- Job: the rear cross member of a low seat frame. It keeps two side rails apart, and the rear flap of a stretched cloth seat wraps round it.
- The rails are 22 mm high, with flat inner faces 386 mm apart. This part is welded between them.
- Its axis is 12 mm below the rails' top face and 20 mm above the plank that the seat lies on. The cloth and its hem pass beneath it.
- With the heaviest sitter the rails try to roll inward, which puts about 25 N m into each end. The cloth also pulls forward with about 600 N over the middle 200 mm.
- Used outdoors and rained on; painted with the frame in an oven.
- 60,000 a year.

Cloth has to slide round this member as the sitter moves, so it is round. The two loads bend it in different planes, and a round tube is equally strong in both.

A 16 x 1.5 mm tube in S355 steel has a section modulus of 227 mm³. The rails' roll gives 25,000 / 227 = 110 MPa. The cloth's pull, taken as a point load between welded ends, gives 600 x 386 / 8 / 227 = 128 MPa. Together that is about 170 MPa, half of yield.

At 16 mm it stays within the rails' height and leaves 12 mm above the plank for the flap.

It is sawn square to 386 mm, which suits the rails' flat sides. Welding both ends would seal it, so a 4 mm hole in the underside, 150 mm from the middle, vents it during welding and later drains it.

The part in FreeCAD (millimetres):

```python
"""Rear tube. It holds the rails against the twist that the seat gives them; its hole vents it for welding, and drains it."""

import FreeCAD as App
import Part
from FreeCAD import Vector

TUBE = 22
RAIL_WALL = 1.5
RAIL_X = 204
DRAIN_D = 4
CROSS_DRAIN = 150
REAR_D = 16
SPAN = 2 * RAIL_X - TUBE

X = Vector(1, 0, 0)

outer = Part.makeCylinder(REAR_D / 2, SPAN / 2, Vector(0, 0, 0), X)
bore = Part.makeCylinder(REAR_D / 2 - RAIL_WALL, SPAN / 2, Vector(0, 0, 0), X)
half = outer.cut(bore)
tube = half.fuse(half.mirror(Vector(0, 0, 0), X))
drain = Part.makeCylinder(
    DRAIN_D / 2, REAR_D, Vector(CROSS_DRAIN, 0, 0), Vector(0, 0, -1)
)

result = tube.cut(drain)
Part.show(result)
```
